The last piece of a welding robot's wrist joins its final reducer to any tool made for ISO 9409-1-125-6-M10: six M10 on a 125 mm circle, a 10 mm dowel hole on the same circle, and an 80 mm H7 pilot at least 8 mm deep. The reducer's output face lies 23 mm behind the tool face; it is 100 mm across, with a 40 mm spigot 4 mm high, eight M8 threads on a 64 mm circle and a 6 mm dowel 32 mm from the axis. The tool weighs 80 kg, loads the joint with 380 N·m of bending at rest and 1000 N·m at peak, and is turned with up to 600 N·m. A 6 mm gauge hole is wanted in the rim for setting zero. Yearly need: 800.

Both faces are given, so the work is to fit two screw circles into 23 mm. The inner screws must vanish below the tool's pilot. The 80 mm recess is therefore 16 mm deep: the M8 heads fill 8 mm and leave the 8 mm that the standard's spigot needs. Seven millimetres of steel remain under the heads.

Eight M8 of class 8.8, at about 17 kN each, would grip by friction with 8 × 17 × 0.15 × 0.032 = 0.65 kN·m. That is only 9% above the 600 N·m, less than the scatter of tightening and friction. The screws must therefore be of class 12.9, tightened to about 28 kN each: 8 × 28 × 0.15 × 0.032 = 1.08 kN·m. Bending at peak adds 4 × 1000 / (8 × 0.064) = 7.8 kN to the worst screw, less than its preload.

The reducer's spigot centres the flange in a 40 mm bore. The dowel only clocks it, so its hole is 6.2 mm and does not fight the spigot.

C45 holds the M10 threads through many tool changes; aluminium would wear. The disc, 160 mm across, is turned from a sawn slug, drilled, tapped and reamed in a jig, and blackened.

The model, in build123d:

```python
"""Tool flange."""

import math
from dataclasses import dataclass, replace
from build123d import *

UP, DOWN = Vector(0, 0, 1), Vector(0, 0, -1)
REAR = Vector(1, 0, 0)
PITCH = {4: 0.7, 5: 0.8, 6: 1, 8: 1.25, 10: 1.5, 12: 1.75, 16: 2, 20: 2.5}
CLEARANCE = {4: 4.5, 5: 5.5, 6: 6.6, 8: 9, 10: 11, 12: 13.5, 16: 17.5, 20: 24}
HEAD = {4: 7, 5: 8.5, 6: 10, 8: 13, 10: 16, 12: 18, 16: 24, 20: 30}
TAP_DRILL = {4: 3.3, 5: 4.2, 6: 5, 8: 6.8, 10: 8.5, 12: 10.2, 16: 14}
DRILL_POINT, JIG_POINT = 140, 118


def sin(degrees):
    return math.sin(math.radians(degrees))


def cos(degrees):
    return math.cos(math.radians(degrees))


def polar(radius, angle, centre=(0, 0)):
    return (centre[0] + radius * cos(angle), centre[1] + radius * sin(angle))


def circle_of(diameter, count, first=0):
    return [polar(diameter / 2, first + 360 * k / count) for k in range(count)]


def point(frame, *at):
    return (frame * Pos(*at)).position


def way(frame, direction):
    return point(frame, *direction) - frame.position


def facing(at, out, x=None):
    """The plane through a point whose z points along out."""
    out = Vector(out).normalized()
    return Plane(at, x_dir=x or (UP if abs(out.X) > 0.99 else REAR - out * out.X), z_dir=out)


def level(z):
    return Plane.XY.offset(z)


def on(plane, points):
    return tuple(plane.from_local_coords((u, v, 0)) for u, v in points)


@dataclass(frozen=True)
class Holes:
    """Like holes with their mouths at the points. Kinds: through, blind, flat, reamed, reamed blind, tapped, tapped through."""
    at: tuple
    out: Vector
    d: float
    depth: float
    kind: str = "through"
    above: float = 0  # metal that stands over the mouths
    fine: float = 0  # pitch of a fine thread

    @property
    def pitch(self):
        return self.fine or PITCH[self.d]

    @property
    def core(self):
        return self.d - self.fine if self.fine else TAP_DRILL[self.d]

    @property
    def drilled(self):
        return self.depth + 2 * self.pitch

    @property
    def mouths(self):
        return [facing(p, self.out).location for p in self.at]

    def seats(self, d, above):
        return Holes(self.at, self.out, d, 0, "flat", above)

    def within(self, frame):
        back = frame.inverse()
        return replace(self, at=tuple(point(back, *p) for p in self.at), out=way(back, self.out))

    def threads(self):
        return [{"male": False, "d": self.d, "pitch": self.pitch, "from": p, "to": p - self.out * self.depth} for p in self.at]


@dataclass(frozen=True)
class Bolts:
    """Socket screws through a joint face: the points lie on that face, and the heads bear grip beyond it along out."""
    at: tuple
    out: Vector
    d: int
    length: float
    grip: float

    def tapped(self, through=0, above=0):
        if through:
            return Holes(self.at, self.out, self.d, through, "tapped through", above)
        return Holes(self.at, self.out, self.d, self.length - self.grip + 2 * PITCH[self.d], "tapped", above)

    def clear(self, above=0):
        return Holes(tuple(p + self.out * self.grip for p in self.at), self.out, CLEARANCE[self.d], self.grip, above=above)

    def seats(self, above):
        return Holes(tuple(p + self.out * self.grip for p in self.at), self.out, HEAD[self.d] + 2, 0, "flat", above)

    def within(self, frame):
        back = frame.inverse()
        return replace(self, at=tuple(point(back, *p) for p in self.at), out=way(back, self.out))

    def placed(self, frame):
        return self.within(frame.inverse())


@dataclass(frozen=True)
class Dowels:
    """Pins through a joint face: the points lie on that face, and each pin stands proud of it along out."""
    at: tuple
    out: Vector
    d: int
    length: float
    proud: float

    def seats(self):
        return Holes(self.at, self.out, self.d, self.length - self.proud + 1, "reamed blind")

    def mates(self, through=0):
        return Holes(self.at, -self.out, self.d, through or self.proud + 1, "reamed" if through else "reamed blind")

    def placed(self, frame):
        return replace(self, at=tuple(point(frame, *p) for p in self.at), out=way(frame, self.out))


@dataclass(frozen=True)
class Bush:
    """An insulating shoulder bush for a screw of diameter d, with a steel washer on its flange."""
    d: int
    hole: float
    length: float
    flange: tuple  # diameter, thickness
    washer: tuple  # bore, outside, thickness

    @property
    def stack(self):
        return self.flange[1] + self.washer[2]


def gauge_hole(at, out):
    """One of a pair in two links. The pair stands in line at the joint's zero, and takes a gauge with two pins."""
    return Holes((Vector(at),), Vector(out).normalized(), 6, 8, "reamed blind", 2)


def outline(corners):
    """A face from corners (u, v) or (u, v, radius)."""
    points = [Vector(*c[:2]) for c in corners]
    if sum(a.cross(b).Z for a, b in zip(points, points[1:] + points[:1])) < 0:
        return outline(corners[::-1])
    ends = []
    for k, (corner, here) in enumerate(zip(corners, points)):
        before, after = (points[k - 1] - here).normalized(), (points[(k + 1) % len(points)] - here).normalized()
        r, half = corner[2] if len(corner) > 2 else 0, before.get_angle(after) / 2
        back = r * cos(half) / sin(half)
        ends.append((here + before * back, here + (before + after).normalized() * (r / sin(half) - r), here + after * back) if r else (here,))
    edges = []
    for here, following in zip(ends, ends[1:] + ends[:1]):
        edges += [Edge.make_three_point_arc(*here)] if len(here) == 3 else []
        edges += [Edge.make_line(here[-1], following[0])] if (here[-1] - following[0]).length > 1e-6 else []
    return Face(Wire(edges))


def octagon(width, corner):
    a, b = width / 2, width / 2 - corner
    return [(a, -b), (a, b), (b, a), (-b, a), (-a, b), (-a, -b), (-b, -a), (b, -a)]


def chamfered(profile):
    """The (radius, z) points of a turned section given as (diameter, z) or (diameter, z, chamfer)."""
    points, out = [Vector(p[0] / 2, p[1]) for p in profile], []
    for k, (corner, here) in enumerate(zip(profile, points)):
        neighbours = (points[k - 1], points[(k + 1) % len(points)])
        out += [here + (n - here).normalized() * corner[2] for n in neighbours] if len(corner) > 2 else [here]
    return [(p.X, p.Y) for p in out]


def spin(corners, plane=Plane.XY, mode=Mode.ADD):
    """Revolves (radius, z[, fillet]) corners about the plane's z."""
    revolve(Plane(plane.origin, plane.x_dir, -plane.y_dir) * outline(corners), Axis(plane.origin, plane.z_dir), mode=mode)


def turn(profile, plane=Plane.XY, mode=Mode.ADD):
    spin(chamfered(profile), plane, mode)


def drill(*sets):
    cutters = []
    for holes in sets:
        r, top, depth = holes.d / 2, holes.above, holes.depth
        cone = cos(DRILL_POINT / 2) / sin(DRILL_POINT / 2)
        if holes.kind == "tapped":
            core = holes.core / 2
            floor = [(r, -depth), (core, -depth), (core, -holes.drilled), (0, -holes.drilled - core * cone)]
        elif holes.kind.endswith("blind"):
            floor = [(r, -depth), (0, -depth - r * cos(JIG_POINT / 2) / sin(JIG_POINT / 2))]
        else:
            past = 0 if holes.kind == "flat" else 0.5
            floor = [(r, -depth - past), (0, -depth - past)]
        cutter = Solid.revolve(Plane.XZ * outline([(0, top), (r, top), *floor]), 360, Axis.Z)
        cutters += [cutter.moved(facing(p, holes.out).location) for p in holes.at]
    add(cutters, mode=Mode.SUBTRACT)


FLANGE = 175


@dataclass(frozen=True)
class Reducer:
    """A cycloidal reducer with its own main bearings and seals: the seat of its case is z = 0, its output looks to +z."""
    name: str
    ratio: int
    pilot: tuple  # diameter, length behind the seat
    flange: tuple  # diameter or outline, thickness
    body: tuple  # diameter, where it ends
    output: tuple  # diameter, where it ends
    centre: float  # the room of the input
    kg: tuple  # case, output and input
    seal: tuple = ()  # the O-ring on its pilot
    relief: float = 0  # a recess in its back, clear of a bearing's inner ring


J6_REDUCER = Reducer("cycloidal reducer 41:1, 245 Nm", 41, (90, 5), (tuple(octagon(136, 18)), 12), (120, 25), (100, 28), 37, (1.9, 1.1, 0.2))
J6_SEAT_Z = -124
FLANGE_T = FLANGE + J6_SEAT_Z - J6_REDUCER.output[1]
RECESS = 16  # the screws' heads leave 8 of it free for a tool's spigot
TOOL_FLANGE = [(80, 0, 0.5), (160, 0, 1), (160, FLANGE_T, 1), (40, FLANGE_T, 0.5), (40, RECESS), (80, RECESS)]
FLANGE_BOLTS = Bolts(on(level(FLANGE_T), circle_of(64, 8, 22.5)), DOWN, 8, 16, FLANGE_T - RECESS)
FLANGE_DOWEL = Dowels(on(level(FLANGE_T), [(32, 0)]), DOWN, 6, 14, FLANGE_T - RECESS)
FLANGE_DOWEL_HOLE = Holes(FLANGE_DOWEL.at, UP, FLANGE_DOWEL.d + 0.2, FLANGE_DOWEL.proud)  # the pilot centres the flange and its screws drive it; the dowel only clocks it
FLANGE_GAUGE = gauge_hole((80, 0, FLANGE_T / 2), REAR)
ADAPTER_HEAD = 48  # from the flange to the neck of the gun adapter
TOOL_BUSH = Bush(10, 13, 40, (22, 3), (10.5, 20, 2))
TOOL_BOLTS = Bolts(on(level(0), circle_of(125, 6)), DOWN, 10, 70, ADAPTER_HEAD + TOOL_BUSH.stack)
TOOL_DOWEL = Holes(on(level(0), [polar(62.5, 90)]), DOWN, 10, FLANGE_T, "reamed")


def turned(section, *holes):
    with BuildPart() as piece:
        turn(section)
        if holes:
            drill(*holes)
    return piece.part


result = turned(TOOL_FLANGE, FLANGE_BOLTS.clear(), TOOL_BOLTS.tapped(through=FLANGE_T), TOOL_DOWEL, FLANGE_DOWEL_HOLE, FLANGE_GAUGE)
```
